Please design the repeating panel of a ball-shaped drone cage, 400 mm across. Eleven identical five-sided panels make one ball, so we need 33,000 a year.

Datum: the ball's centre, with the panel's axis pointing outward. The panel meets its neighbours at five points, 72 degrees apart, 103.3 mm off the axis and 167.1 mm up it. There its bars slope inward at 31.7 degrees to a plane square to the axis and butt end to end on identical ones. On some, one bar goes 16 mm into a 6.2 mm bore. Midway between two meeting points, 55.7 mm off axis and 188.4 mm up, an 18 mm clamp grips a round 4.8 mm bar.

Propellers turn up to 177 mm from the centre. Openings stay under 150 square centimetres. A knock is 100 N, in damp halls. A panel must go in straight and come out with a hand tool.

The panel is a pentagon with a 45 mm ring of 5 mm section at each corner, joined by 4.8 mm struts. The rings shorten the free struts and give access to the joints.

For a part that gets knocked all day I choose PA6, injection moulded along its axis.

Five 6 mm stubs run out to the neighbours. So that nothing projects as the panel goes in, each is tapped M3 for 11 mm and bored 3.1 mm from there out through its ring. A 20 mm set screw then enters from the ring and crosses the seam. The stub keeps its full size into the ring and ends in a dome, which walls the bore. A window 3 mm from the end shows the screw. About 18 mm2 is left there, good for 800 N of pull in moist nylon. In bending, moist stubs can yield under 100 N, so the panel is a wear part.

CAD program (CadQuery, mm):

```python
"""Cage panel."""

from math import asin, atan, cos, degrees, hypot, radians, sin, sqrt, tan
import cadquery as cq

DRILL_POINT = tan(radians(90 - 118 / 2))
NODE_R = 196.5
RING_R, RING_D = 20, 5
STRUT_D = 4.8
GROOVE_R, RING_GROOVE, GROOVE_STOP = 1.5, 1.1, 16
STRUT_GROOVE = 0.3  # shallow, as the struts bend most
STUB_D, BLEND_R = 6, 3
PIN_D = 3
PIN_L = 20
THREAD_L, LEAD_IN = PIN_L / 2 + 1, 0.5
BORE_D = 3.1  # pin and driver come in through the ring once the stubs are butted
PEEP_AT, PEEP_L, PEEP_W, NICK_AT = 3, 2.4, 2, 10
PEEP_BOTTOM, PEEP_DRAFT = 0.85, 3
SPRUE_D = 3.5
SIDES = 5
FIFTH = 360 / SIDES
EDGE = 4 * NODE_R / sqrt(58 + 18 * sqrt(5))
EDGE_HALF = degrees(asin(EDGE / 2 / NODE_R))
NODE_TILT = degrees(asin(EDGE / 2 / sin(radians(FIFTH / 2)) / NODE_R))
STUB_TILT = NODE_TILT + EDGE_HALF
STRUT_TILT = degrees(atan(tan(radians(NODE_TILT)) * cos(radians(FIFTH / 2))))
BAR_R = NODE_R * cos(radians(EDGE_HALF)) + RING_R * sin(radians(EDGE_HALF))
STUB_L = EDGE / 2 - RING_R * cos(radians(EDGE_HALF))
STUB_BACK = STUB_L + STUB_D / 2


def turned(angle, axis=(0, 0, 1)):
    return cq.Location((0, 0, 0), axis, angle)


NODE = turned(NODE_TILT, (0, 1, 0)) * cq.Location((0, 0, NODE_R))
STUB_END = turned(STUB_TILT, (0, 1, 0)) * cq.Location((0, 0, BAR_R))  # x runs on into the next panel
STRUT_MID = turned(FIFTH / 2) * cq.Location((BAR_R * sin(radians(STRUT_TILT)), 0, BAR_R * cos(radians(STRUT_TILT))))
FIVE = [turned(k * FIFTH) for k in range(SIDES)]
CROWN = cq.Vector(*(NODE * cq.Location((-RING_R, 0, 0))).toTuple()[0]) + cq.Vector(0, 0, RING_D / 2)


def five(body, place):
    """The body at the given place in each fifth of the panel."""
    return cq.Workplane(obj=cq.Compound.makeCompound([body.val().moved(turn * place) for turn in FIVE]))


def groove(d, depth, x=0):
    """The section of the groove that a ring or strut has toward the inside of the ball."""
    return cq.Workplane("XZ").moveTo(x, depth - d / 2 - GROOVE_R).circle(GROOVE_R)


ring = cq.Workplane(obj=cq.Solid.makeTorus(RING_R, RING_D / 2))
strut = cq.Workplane("XZ").cylinder(2 * STUB_L, STRUT_D / 2)

# it keeps its full size into the ring and ends in a dome, which walls the bore
stub = (
    cq.Workplane("XZ")
    .moveTo(-STUB_BACK, 0)
    .lineTo(0, 0)
    .lineTo(0, -STUB_D / 2)
    .lineTo(-STUB_L, -STUB_D / 2)
    .tangentArcPoint((-STUB_BACK, 0), relative=False)
    .close()
    .revolve(360, (0, 0, 0), (1, 0, 0))
)

# it runs out on either side of the stub
ring_groove = (
    groove(RING_D, RING_GROOVE, RING_R)
    .revolve(360 - 2 * GROOVE_STOP, (0, 0, 0), (0, 1, 0))
    .faces("%PLANE")
    .edges()
    .fillet(GROOVE_R - 0.1)
    .rotate((0, 0, 0), (0, 0, 1), GROOVE_STOP)
)
strut_groove = groove(STRUT_D, STRUT_GROOVE).extrude(STUB_L, both=True)

# a window through which the pin is seen, and a nick behind it
flare = 2 * STUB_D * tan(radians(PEEP_DRAFT))
window = (
    cq.Workplane(cq.Plane((0, 0, STUB_D), (1, 0, 0), (0, 0, -1)))
    .rect(PEEP_L + flare, PEEP_W + flare)
    .extrude(STUB_D - PEEP_BOTTOM, taper=PEEP_DRAFT)
)
window_at = cq.Location((STUB_END * cq.Location((-PEEP_AT, 0, 0))).toTuple()[0])
nick = cq.Workplane("XZ").cylinder(STUB_D, GROOVE_R)
nick_at = STUB_END * cq.Location((-NICK_AT, 0, STUB_D / 2 + GROOVE_R - STRUT_GROOVE))

# the stump of the sprue
sprue = cq.Workplane("XY", origin=CROWN.toTuple()).circle(SPRUE_D / 2).extrude(-1)

r, thread = BORE_D / 2, PIN_D / 2
bore = (
    cq.Workplane("XY")
    .polyline([
        (0, 0),
        (0, thread + LEAD_IN),
        (-LEAD_IN, thread),
        ((r - thread) * DRILL_POINT - THREAD_L, thread),
        (-THREAD_L, r),
        (-STUB_BACK - 1, r),
        (-STUB_BACK - 1, 0),
    ])
    .close()
    .revolve(360, (0, 0, 0), (1, 0, 0))
)

# blends where the struts, then the stubs, meet the rings
panel = (
    five(ring, NODE * turned(180))
    .union(five(strut, STRUT_MID))
    .edges("%BSPLINE")
    .fillet(BLEND_R)
)
stubs_from = NODE_R * sin(radians(NODE_TILT)) + RING_R / 2
panel = (
    panel.union(five(stub, STUB_END))
    .edges("%BSPLINE")
    .filter(lambda e: hypot(e.Center().x, e.Center().y) > stubs_from)
    .fillet(BLEND_R - 1)
)

panel = (
    panel.cut(five(ring_groove, NODE))
    .cut(five(strut_groove, STRUT_MID))
    .cut(five(window, window_at))
    .cut(five(nick, nick_at))
    .union(sprue)
)

# the bores are drilled and tapped, as the mould has no slanting side cores
result = panel.cut(five(bore, STUB_END))
```
